This is the moving plate of a covered linear slide. It carries a plate holder that hangs out 118 mm to one side; holder and hand together press with up to 15 N there.

Datum: middle of the plate's underside, x along the travel (mm).

- It rests on two ball carriages at y ±15, each with four M3 threads, 3 deep, at ±8 along and ±7.5 across.
- End blocks stand 164 apart. Travel is 120, and the plate itself may be the hard stop.
- At both sides it passes a slot between bed and cover, from 1 below the datum to 8 above it. The cover's outside is at y ±27.5.
- The drive nut, 29 wide, stands on top, its underside at 7, from x −20 to 2; M3 screws come down through it at x −14.5, y ±9.5. A second nut slides beside it at 7.2.
- Two risers, 24 x 12, stand outside the cover, centred at x −10, y ±36.5, with M4 screws 15 apart.
- 100 a year.

The slot is 9 mm high and the nut wants its seat at 7, so the plate is 7 mm thick with 1 mm of air above and below. Aluminium 6061 is enough. The overhang's 15 x 118 = 1,770 N mm, on risers 73 apart, and half the load press on the near riser with 24 + 7.5 = 32 N, which bends the plate at under 2 MPa.

Its length follows from the stops: 164 − 120 = 44 mm. Its width of 85 ends flush with the risers' outer sides.

Eight M3 screws hold it to the carriages. Four of them lie under the nuts, so all heads are sunk 3.5 mm. The second nut can slide over them, and the flat top, 0.2 mm below it, keeps it from turning. Under each head 3.5 mm remain, so a 6 mm screw enters the carriage by 2.5 of its 3 mm.

The holes for nut and risers are tapped right through. I mill and drill from above and cut the carriages' face last, since that face sets how level the holder runs.

CAD program (CadQuery, mm):

```python
"""Upper table."""

import cadquery as cq

TABLE_L = 44
RAIL_Y = 15
CARRIAGE_HOLES = [(x, y) for x in (-8, 8) for y in (-7.5, 7.5)]
TABLE_SCREWS = [(x, s * RAIL_Y + y) for s in (-1, 1) for x, y in CARRIAGE_HOLES]
TABLE_T = 7
RISER_X = -10
RISER_Y = 36.5
RISER_W = 12
RISER_HOLES = (-7.5, 7.5)
TABLE_TAPS = [(RISER_X + x, y) for x in RISER_HOLES for y in (-RISER_Y, RISER_Y)]
NUT_SCREWS = [(-14.5, y) for y in (-9.5, 9.5)]
CLEAR = {3: 3.4, 4: 4.5, 5: 5.5, 6: 6.6}
SINK_D = {3: 6, 4: 8, 6: 11}
SINK = {3: 3.5, 4: 4.5, 6: 6.5}

plate = (
    cq.Workplane("XY")
    .rect(TABLE_L, 2 * RISER_Y + RISER_W)
    .extrude(TABLE_T)
    .faces(">Z")
    .workplane(origin=(0, 0, TABLE_T))
    .pushPoints(TABLE_SCREWS)
    .cboreHole(CLEAR[3], SINK_D[3], SINK[3])
    .pushPoints(NUT_SCREWS)
    .hole(3)
    .pushPoints(TABLE_TAPS)
    .hole(4)
)

result = plate
```
